- Closes a window in a vehicle's front from behind, so that it becomes a shallow recess for a badge.
- The front is 2 mm painted steel and leans back 5°.
- Window, from its lower edge: 364 wide at the foot, 324 at the top, 68 high; corners R4 below and R18 above.
- The recess should look at least 8 mm deep at its top edge, and hold little rain and dirt at its foot.
- A chassis deck ends 24 mm behind the steel. A rubber lip wipes across this part's back, which must be flat.
- It sees rain, sun and washing, but no load beyond a hand.
- Yearly need: 150.

A pocket of even depth would leave a ledge at the foot where water and dirt stay. So the floor slopes: 1 mm below the pan's face at the foot and 8 at the top. With the steel's thickness that makes 3 and 10 mm, and the ledge is a third of what an even pocket would have.

The back has to be flat for the rubber lip, so the slope is cut into solid sheet instead of being formed. ABS of 10 mm leaves 2 mm behind the deepest point, enough for a hand's push. It routes cleanly and takes the body's paint. Held on an angle plate at 5.9°, the recess floor is a plain level cut.

The outside is 392 × 90. It laps the window by 14 mm at the lower sides, 8 below and 14 above, which gives room for a continuous bond to the steel and needs no screws through the front.

The model, in OpenSCAD:

```openscad
/* Badge pan. Bonded behind the window in the vehicle's front: the recess is deepest at the top and shallowest at its foot.
y points up the front, with the window's lower edge at y = 10; z = 0 is the face that is bonded to the steel. */

$fn = 96;

BADGE_TOP = 78;
BADGE_HALF = [182, 162];  // half widths at the foot and at the top
BADGE_DEEP = 8;
BADGE_T = 10;
BADGE_FOOT = 10;

BADGE_SLOPE = atan2(BADGE_DEEP - 1, BADGE_TOP - BADGE_FOOT);
BADGE_LEAN = atan2(BADGE_HALF[0] - BADGE_HALF[1], BADGE_TOP - BADGE_FOOT);  // of the recess's sides

function arc(centre, r, from, to, steps = 24) =
    [for (i = [0:steps]) let (a = from + (to - from) * i / steps)
        centre + r * [cos(a), sin(a)]];

// Centre, at height y, of an arc that touches the side at +x from within.
function side_centre(y, r) =
    [BADGE_HALF[0] - (y - BADGE_FOOT) * tan(BADGE_LEAN) - r / cos(BADGE_LEAN), y];


module oblong(x0, x1, y0, y1, radius = 0) {
    offset(r = radius) offset(delta = -radius)
        translate([x0, y0]) square([x1 - x0, y1 - y0]);
}

/* An outline from its half at +x. */
module symmetric(points) {
    polygon(concat(points,
                   [for (i = [len(points) - 1:-1:0]) [-points[i][0], points[i][1]]]));
}

module badge_outline(foot_r = 4, top_r = 18) {
    symmetric(concat(
        arc(side_centre(BADGE_FOOT + foot_r, foot_r), foot_r, -90, BADGE_LEAN),
        arc(side_centre(BADGE_TOP - top_r, top_r), top_r, BADGE_LEAN, 90)));
}

/* Places children on the recess's sloping floor. */
module badge_floor() {
    translate([0, BADGE_FOOT, -1])
        rotate([-BADGE_SLOPE, 0, 0])
            translate([0, -BADGE_FOOT, 0])
                children();
}


difference() {
    translate([0, 0, -BADGE_T])
        linear_extrude(BADGE_T)
            oblong(-BADGE_HALF[0] - 14, BADGE_HALF[0] + 14, BADGE_FOOT - 8, BADGE_TOP + 14, 6);
    badge_floor()
        linear_extrude(20)
            badge_outline();
}
```
